- A 6.4 kg battery, 165 wide, 240 long and 90 high, its edges rounded to 4, slides into a robot from behind and plugs itself in. This part supports it and holds the fixed half of the plug.
- Datum: top of the steel bridge that carries the part, on the centreline, level with the pack's front face; y rearward.
- The bridge runs from y 116 to 248, with M5 threads at x ±91, y 131 and 186, and 6.6 holes at x ±92, y 216 that clear the ends of the rear hoop's screws.
- Side walls at x ±100; rear hatch at y 244; ceiling 100 above the bridge.
- Plug: nose 42 x 16, centred 45 above the pack's underside; it must float 1.5 each way. Its flange has two M3 screws at x ±29 and lies on the side away from the pack.
- Two hoops over the pack have M4 screws at x ±92, y 36 and 216.
- Needed: 200 a year.

The pack needs a flat slide and an upright face at its front end, so I fold both from one 3 mm S235 sheet. The plate is 196 wide and 245 long, which leaves 2 to each wall and to the hatch.

The front 116 of the pack lies ahead of the bridge. That share weighs 63 × 116 / 240 = 30 N and bends the plate by 1.8 N m. With 294 mm³ of section the stress is 6 MPa, so no rib is needed.

The lip is 80 wide and 70 high. Slots 3 wide beside its root let it fold without tearing the plate. Its 45 x 19 window gives the plug's nose 1.5 of float on every side, and the flange screws into M3 threads in the lip.

The hoops screw into M4 threads in the plate, so pack guide and plug are built up on the bench. Four 5.5 holes take the screws into the bridge.

CAD program (CadQuery, mm):

```python
"""Battery tray. The pack slides in on it from behind, up to the lip that carries its plug; z = 0 is its top, 3 above the bridge, and y = 0 lies 74 ahead of the pack's front face."""

import cadquery as cq

SIDES = (1, -1)  # left (+x), right (-x)
CLEAR = {3: 3.4, 4: 4.5, 5: 5.5, 6: 6.6, 8: 9}  # ISO 273 clearance holes
PLATE = 3
WALL_X = 100
WALL_HALF_L = 318
BATTERY = (165, 240, 90)
PAD_GAP = 4
BATTERY_FRONT = WALL_HALF_L - PAD_GAP - BATTERY[1]
BATTERY_LIP, BATTERY_TRAY_SCREWS = (80, 70), [(s * 91, y) for y in (205, 260) for s in SIDES]
BATTERY_PLUG = (42, 16, 14)
BATTERY_PLUG_Z = BATTERY[2] / 2
PLUG_SCREW_X = 29
STRAP_Y = (110, 290)
STRAP_SCREW_X = 92
PANEL_Y = WALL_HALF_L

STRAP_SCREWS = [(s * STRAP_SCREW_X, y) for y in STRAP_Y for s in SIDES]

(width, high), x, front, rear = BATTERY_LIP, WALL_X - 2, BATTERY_FRONT - PLATE, PANEL_Y - 2

plate = (
    cq.Workplane("XY", origin=(0, (front + rear) / 2, 0))
    .rect(2 * x, rear - front)
    .extrude(-PLATE)
    .edges("|Z")
    .fillet(5)
)

# relief beside the lip
relief = cq.Workplane("XY", origin=(0, front, -PLATE)).box(
    width + 2 * PLATE, 3 * PLATE, PLATE, centered=(True, False, False)
)

# the lip and the floor behind it, a folded sheet with inside radius PLATE
lip = (
    cq.Workplane("YZ")
    .moveTo(front, high)
    .lineTo(front, PLATE)
    .tangentArcPoint((front + 2 * PLATE, -PLATE), relative=False)
    .lineTo(rear, -PLATE)
    .lineTo(rear, 0)
    .lineTo(front + 2 * PLATE, 0)
    .tangentArcPoint((front + PLATE, PLATE), relative=False)
    .lineTo(front + PLATE, high)
    .close()
    .extrude(width / 2, both=True)
)

tray = plate.cut(relief).union(lip)

# plug opening and its screws
plug_face = cq.Workplane("XZ", origin=(0, front, BATTERY_PLUG_Z))
opening = (
    plug_face.rect(BATTERY_PLUG[0] + 3, BATTERY_PLUG[1] + 3)
    .extrude(-PLATE)
    .edges("|Y")
    .fillet(3)
)
plug_screws = (
    plug_face.pushPoints([(s * PLUG_SCREW_X, 0) for s in SIDES])
    .circle(3 / 2)
    .extrude(-PLATE)
)
tray = tray.cut(opening).cut(plug_screws)

for spots, d in ((BATTERY_TRAY_SCREWS, CLEAR[5]), (STRAP_SCREWS, 4)):
    tray = tray.cut(cq.Workplane("XY").pushPoints(spots).circle(d / 2).extrude(-PLATE))

result = tray
```
